We need the part that ties a stapler's two pivots to its deck. x runs forward, z up from the desk.

- **Deck:** a sunk track with a flat floor at z 14.5, 17 mm wide, from x 34. Its sides rise 3 mm at 45°. There are 4.1 mm holes at x 43 and 64. Stay behind x 73; the paper guide reaches back to x 74.
- **Pivots:** 6 mm pins across the stapler, at x 34, z 38 (rear) and x 27, z 57 (top).
- **Magazine:** 15.3 mm wide, swings on the rear pin between the two sides and must be guided sideways.
- **Driver arm:** on the same pin, outside, inner faces 21.2 mm apart.
- **Lift spring:** 10 mm across, stands at x 64.

Load at full press: 1.7 kN backward on the top pin, 1.7 kN forward on the rear pin, and 320 N net upward. Dry indoor use. Yearly need: 100,000.

The two pin forces form a couple of 1.7 kN × 19 mm = 32.3 N·m. One U of 2 mm S355 takes it: two uprights folded up from a common floor, which lean back to the top pin. Both are pierced at one die station, so the pin holes line up. It is painted after the press.

The U is 20.8 mm wide, which leaves 0.2 mm a side to the driver arm. Its outer bend radius of 3.6 mm nests between the track's sloping sides.

The floor runs from x 36.5 to 71.5. From its rear edge to the front rivet is 27.5 mm, so that rivet sees at most about 1,170 N, or 93 MPa in 4 mm.

The inner faces are 16.8 mm apart, too wide to guide the magazine. A round pad at the rear pin and an upright bead near the front, pressed 0.65 mm inward on each side, leave it 0.1 mm a side.

The model, in CadQuery:

```python
"""Bracket."""

import cadquery as cq

REAR_PIN, TOP_PIN = (34, 38), (27, 57)  # the top pin stands behind the open arm
PIN_HOLE = 6.2
DECK_TOP = 17.5
TRACK_DEPTH = 3
TRACK_Z = DECK_TOP - TRACK_DEPTH
BRACKET_T, BRACKET_R, BRACKET_HALF, BRACKET_ENDS, BRACKET_SHELF = 2, 1.6, 10.4, (36.5, 71.5), 40
BRACKET_RIVETS, BRACKET_RIVET_D = (43, 64), 4
BRACKET_PAD, BRACKET_PAD_D, BRACKET_BEAD = 0.65, 10.4, (66.5, 29.5, 2, 15)


def outline(corners, half):
    """A plate across y from corners (x, z) or (x, z, radius)."""
    plate = cq.Workplane("XZ").polyline([c[:2] for c in corners]).close().extrude(half, both=True)
    for x, z, radius in (c for c in corners if len(c) == 3):
        plate = plate.edges(cq.selectors.NearestToPointSelector((x, 0, z))).fillet(radius)
    return plate


def bar(half, bottom, radius):
    """A long bar along x with its two lower edges rounded."""
    return (
        cq.Workplane("XY", origin=(0, 0, bottom))
        .box(100, 2 * half, 100, centered=(False, True, False))
        .edges("|X and <Z")
        .fillet(radius)
    )


def channel(side, half, web, t, radius):
    """A channel along x with that side view. The outer face of its web lies at z = web."""
    return (
        outline(side, half + 1)
        .intersect(bar(half, web, radius + t))
        .cut(bar(half - t, web + t, radius))
    )


def emboss(body, sketch, x, z, way, height, t):
    """Presses a flat-topped form with 45 degree walls out of the sheet, towards the inside."""
    inner = way * (t - BRACKET_HALF)
    form = (
        cq.Workplane(cq.Plane((x, inner, z), (1, 0, 0), (0, way, 0)))
        .placeSketch(sketch)
        .extrude(height, taper=45)
    )
    return body.union(form).cut(form.translate((0, -way * t, 0)))


rear, front = BRACKET_ENDS
x, z, width, length = BRACKET_BEAD
back, top = TOP_PIN[0] - 7.5, TOP_PIN[1] + 7.5
side = [(rear, TRACK_Z), (front, TRACK_Z), (front, BRACKET_SHELF, 2.5), (63, BRACKET_SHELF, 2), (TOP_PIN[0] + 4, top, 7), (back, top, 7),
        (back, 50, 20), (REAR_PIN[0] - 9, 29, 6), (rear - 3, 20, 2), (rear, 20, 1)]
bracket = channel(side, BRACKET_HALF, TRACK_Z, BRACKET_T, BRACKET_R)

# beads and pads guide the magazine
bead = (
    cq.Sketch()
    .rect(width + 2 * BRACKET_PAD, length + 2 * BRACKET_PAD)
    .vertices()
    .fillet(0.9 + BRACKET_PAD)
    .reset()
)
pad = cq.Sketch().circle(BRACKET_PAD_D / 2 + BRACKET_PAD)
for way in (1, -1):
    bracket = emboss(bracket, bead, x, z, way, BRACKET_PAD, BRACKET_T)
    bracket = emboss(bracket, pad, *REAR_PIN, way, BRACKET_PAD, BRACKET_T)

pins = cq.Workplane("XZ").pushPoints([REAR_PIN, TOP_PIN]).circle(PIN_HOLE / 2).extrude(20, both=True)
rivets = (
    cq.Workplane("XY")
    .pushPoints([(x, 0) for x in BRACKET_RIVETS])
    .circle(BRACKET_RIVET_D / 2 + 0.05)
    .extrude(TRACK_Z + 2 * BRACKET_T)
)
result = bracket.cut(pins).cut(rivets)
```
